A low tie bar joins the two side members at the front of a benchtop mill. Their inner faces are 516 mm apart, and each has a 5.5 mm hole on the bar's axis, whose M5 screw reaches 17 mm past the face. Measured from the bar's middle, a 2 mm panel lies 15 mm behind the axis, with 4.5 mm holes at axis height, 135 and 225 mm to each side. A drive's foot block sits 15 mm above the axis, with 4.5 mm holes 30 mm to each side. It pushes fore and aft with up to 520 N, and 37 N while cutting. The frame has a second tie of equal length higher up. Forty of this part are needed a year, 80 ties in all.

Eighty equal lengths a year suit a 6063 extrusion that is only sawn, drilled and tapped. The section is 30 x 30 mm, so panel and foot block lie directly on its faces. A slot in each side takes away about half the metal and leaves a 12 mm core on 3 mm webs.

The core holds every thread: one M5 in each end, four M4 from behind and two M4 from above, the M4 holes drilled through the slot floors.

With I = 38,900 mm4 and free ends, 520 N in the middle gives 26 MPa, which is little for this alloy. It bends the bar 0.55 mm, though. I accept that at a stall, because a cut's 37 N bends it only 0.04 mm.

The model, in FreeCAD:

```python
"""Lower cross member."""

import math
import FreeCAD as App
import Part
from FreeCAD import Vector

PITCH = {2: 0.4, 2.5: 0.45, 3: 0.5, 4: 0.7, 5: 0.8, 6: 1, 8: 1.25}
SIDE_Y = (258, 298)  # side members: from and to along y
SIDE_SLOT_Z = (37, 86)
CROSS_X, CROSS_Z, CROSS_SIZE = 17, (SIDE_SLOT_Z[0], 145), 30  # middles of the two 30 x 30 cross members
PANEL_X = (32, 34)
PANEL_SCREW_Y = (-225, -135, 135, 225)
SLOT, SLOT_DEEP = 8.2, 12.2  # T-slot 8
MOUNT_FOOT_Z = (52, 74)
X, Y, Z = Vector(1, 0, 0), Vector(0, 1, 0), Vector(0, 0, 1)
SIDES = (-1, 1)  # right, left


def both(half, centre=0):
    return centre - half, centre + half


def core(m):
    return round(m - PITCH[m], 2)


def drill(point, way, d, depth):
    """A hole from the point down against `way`."""
    return Part.makeCylinder(d / 2, depth, point, way * -1)


def t_slot(u, v, way, opening, lip, wide, deep, floor):
    """The outline of a T-slot whose mouth is at (u, v) and opens toward `way` degrees."""
    half = [(opening / 2, -1), (opening / 2, lip), (wide / 2, lip), (wide / 2, 2 * lip), (floor / 2, deep)]
    c, s = round(math.cos(math.radians(way))), round(math.sin(math.radians(way)))
    return [(u - c * depth - s * across, v - s * depth + c * across) for across, depth in half + [(-a, d) for a, d in reversed(half)]]


SLOT_FLOOR_Y = SIDE_Y[1] - SLOT_DEEP
z = CROSS_Z[0]

half = CROSS_SIZE / 2
length = 2 * SIDE_Y[0]
member = Part.makeBox(CROSS_SIZE, length, CROSS_SIZE, Vector(CROSS_X - half, -SIDE_Y[0], z - half))

slots = []
for u, v, way in ((1, 0, 0), (0, 1, 90), (-1, 0, 180), (0, -1, 270)):
    corners = t_slot(CROSS_X + half * u, z + half * v, way, opening=SLOT, lip=2.3, wide=16.4, deep=9, floor=8)
    points = [Vector(a, -SIDE_Y[0], b) for a, b in corners]
    slots.append(Part.Face(Part.makePolygon(points + points[:1])).extrude(Y * length))
member = member.cut(slots)

# M5 x 45 screws through the side members
for side in SIDES:
    head = Vector(CROSS_X, side * SLOT_FLOOR_Y, z)
    depth = 45 + 1.6 * PITCH[5]
    member = member.cut(drill(head, Y * side, 5, depth))
    member = member.cut(drill(head, Y * side, core(5), depth + 2 * PITCH[5]))

# M4 x 20 panel screws and M4 x 35 mount foot screws, threaded through
holes = [drill(Vector(PANEL_X[1], y, z), X, 4, 20 + 12) for y in PANEL_SCREW_Y]
holes += [drill(Vector(CROSS_X, y, MOUNT_FOOT_Z[1] - 6), Z, 4, 35 + 12) for y in both(30)]
member = member.cut(holes)

# the piece's own origin is at its middle
result = member.removeSplitter().translated(Vector(-CROSS_X, 0, -z))
Part.show(result)
```
